Water must not follow a high-voltage cable into the socket it serves. This seal closes the space round the cable.

- Cable jacket: silicone, 13.3 mm, smooth and round.
- Seat: a round bore, 17.5 mm at its floor and 17.7 mm at its mouth, 9 mm deep, with a short lead-in.
- The floor has a 14.5 mm hole for the cable. After fitting, a ring with a 14.2 mm hole closes the mouth.
- The seal is threaded on from the cable's free end and pushed in by hand.
- Squeeze: 10 to 30%.
- The contact next to it may reach 90 °C; outside it is -30 to +50 °C.
- Quantity: 40,000 a year.

Silicone suits the range from -30 to 90 °C, and is soft enough to stretch over a jacket. Dry, it drags on the cable's silicone, so the jacket is wetted with isopropyl alcohol before the seal is pushed along it; the alcohol then dries off. The seal is compression moulded and parted at an end face, so no flash crosses a sealing line.

The sleeve's bore is 13.1 mm, a slight stretch on the 13.3 mm cable. Two ribs do the sealing; a plain thick sleeve would have to be squeezed along its whole length and would be hard to push in. Each rib stands 2.6 mm from the bore, where the seat leaves 2.1 mm at its floor and about 2.2 mm at its mouth. That is a squeeze of 17 to 20%.

Between the ribs the body is only 15.9 mm across, so the squeezed rubber has somewhere to go. The length is 8.6 mm, 0.4 mm less than the seat, so the closing ring meets its stop and not the rubber.

CAD program (OpenSCAD, mm):

```openscad
// Cable seal.

$fn = 96;

PLAY = 0.2;
SQUEEZE = 0.2;

tail_lead = 13.3;
tail_seat = 17.5;
tail_seat_l = 9;

gap = (tail_seat - tail_lead) / 2;
bore = (tail_lead - PLAY) / 2;
length = tail_seat_l - 2 * PLAY;
body = bore + 2 * gap / 3;
rib = bore + gap / (1 - SQUEEZE);

ribs = [
    for (z = [0.3 * length, 0.7 * length])
        each [[body, z - 0.8], [rib, z - 0.25], [rib, z + 0.25], [body, z + 0.8]]
];

rotate_extrude()
    polygon(concat(
        [[bore, 0], [body, 0]],
        ribs,
        [[body, length], [bore, length]]
    ));
```
